In a toy robot, a level steel rod couples the two thighs, so that one swings back as the other swings forward. This part holds the rod's middle and lets it swivel about an upright axis in the pelvis. 200,000 are needed a year.

Datum: the crossing of both axes.

- Rod: 4 mm steel, 42 long, knurled over its middle 7 mm, with a 5.4 mm collar at one end of the knurl. It is pushed in from one side and must not slide or turn.
- Pelvis: two moulded ABS halves that close on round upright bearings, 4.1 mm in diameter, reaching 5.1 mm above and 5.2 mm below the datum. Between them the room is 3.5 mm up and 3.45 mm down.
- Swivel: about 7 degrees each way, twice a second, without grease.
- Worst load: 238 N on each rod end, both the same way, square to the rod and level.

The two rod ends together push with 476 N, and the pelvis takes it above and below the rod. I make the part a short tube with two solid round pins, in acetal, because it runs dry on ABS and grips a knurl without cracking.

The tube is 7 mm long, the length of the knurl, so the collar stops against its end. At 6.6 mm outside it leaves a 1.3 mm wall round the rod and stays free between the pelvis's faces. The bore is 3.98 mm, with a lead-in at both ends.

The pins are 5 mm thick and measure 9.8 mm over both. Each takes 238 N, which is 238 / 19.6 = 12.1 MPa in shear, and acetal bears that. But each pin rests on only 1.4 mm of the pelvis. Pins of 4 mm, to suit the 4.1 mm bearings, would press on it at 238 / (4 × 1.4) = 43 MPa. ABS yields at about that, so the worst load could widen the bearings. With 5 mm it is 238 / (5 × 1.4) = 34 MPa. I therefore ask the pelvis's designer to open the bearings to 5.1 mm, in both halves. The part is injection moulded and parted through the pins, and the tube tapers by 0.6 degrees from the middle to both ends for release.

CAD program (CadQuery, mm):

```python
"""Rod sleeve, drawn about the datum with the rod along z; the pins, upright in the robot, lie along y."""

import math
import cadquery as cq

PIN_DRAFT = 0.6  # degrees, taper of the tube
ROD_D = 4
ROD_KNURL = 7  # in its middle, where the sleeve grips it
ROD_SLEEVE_D, ROD_PIVOT = 6.6, (5, 9.8)  # its two pins: diameter, length over both


def slope(degrees):
    return math.tan(math.radians(degrees))


def turned(profile):
    """A profile of (radius, z) revolved about an axis along z."""
    return cq.Workplane("XZ").polyline(profile).close().revolve(360, (0, 0, 0), (0, 1, 0))


def pin_bore(z0, z1, d):
    return turned([(0, z0), (d / 2 + 0.2, z0), (d / 2, z0 + 0.2), (d / 2, z1 - 0.2), (d / 2 + 0.2, z1), (0, z1)])


wide, long = ROD_PIVOT
high = ROD_KNURL / 2
end_r = ROD_SLEEVE_D / 2 - high * slope(PIN_DRAFT)

tube = turned([(0, -high), (end_r, -high), (ROD_SLEEVE_D / 2, 0), (end_r, high), (0, high)])
pins = cq.Workplane("XZ", origin=(0, long / 2, 0)).circle(wide / 2).extrude(long)

result = tube.union(pins).cut(pin_bore(-high, high, ROD_D - 0.02))
```
